- Seals the screwed roof of a control box against dust and splash, to IP54.
- Below it: a flat steel rim, 436 × 334 mm outside, with an opening of 392 × 294 mm that must stay free for the switchgear.
- Above it: a steel sheet 3 mm thick, of the same outline.
- Twelve M5 screws pass through into threads in the rim, set with medium threadlocker. From the middle, in mm: (±207, ±157), (±70, ±157), (±207, ±52). The four at (±70, ±157) end inside the box.
- The roof comes off for service and goes back on the same seal.
- Indoors, with warmth from the controllers.
- 60 a year.

Between screws up to 140 mm apart, a thin roof can't press hard on its seal, so the gasket has to be soft. Closed-cell EPDM foam yields under little force, doesn't soak up water and recovers when the roof is lifted.

It is 3 mm thick and squeezed to 2 mm, which takes up small waves in rim and roof. No stop holds the roof at 2 mm, and screws pulled tight would crush the foam. So each screw is turned in until its head just touches the roof, then only 1¼ turns more, in small steps all round: 1 mm at a pitch of 0.8 mm. The threadlocker holds it there. The frame is one piece, laser-cut from sheet, so it has no joints at the corners to leak and needs no die for 60 a year.

Its outline and opening follow the rim, with borders of 22 and 20 mm. The holes are 5.5 mm, and at least 7 mm of foam remains on either side of each, so the seal runs unbroken both inside and outside the row of screws. The foam can't close the threads of the four screws that end inside the box. The threadlocker does, so it is renewed each time the roof goes back on.

The model, in CadQuery:

```python
"""Roof gasket. Closed-cell EPDM foam, at its free thickness."""

import cadquery as cq

BOX = (400, 334, 194)
RIM = (436, BOX[1], 5)
RIM_OPENING = (392, 294)
GASKET_T = 3
ROOF_HOLES = [(i * x, j * y) for x, y in ((207, 157), (70, 157), (207, 52)) for i in (-1, 1) for j in (-1, 1)]
CLEAR = {3: 3.4, 4: 4.5, 5: 5.5, 6: 6.6, 8: 9, 10: 11, 12: 13.5, 14: 16, 16: 17.5, 20: 22}
thickness = GASKET_T
hole = CLEAR[5]
opening = RIM_OPENING

window = cq.Workplane("XY").rect(*opening).extrude(thickness).edges("|Z").fillet(4)

result = (
    cq.Workplane("XY")
    .rect(*RIM[:2])
    .extrude(thickness)
    .edges("|Z")
    .fillet(4)
    .cut(window)
    .faces(">Z")
    .workplane(origin=(0, 0, 0))
    .pushPoints(ROOF_HOLES)
    .hole(hole)
)
```
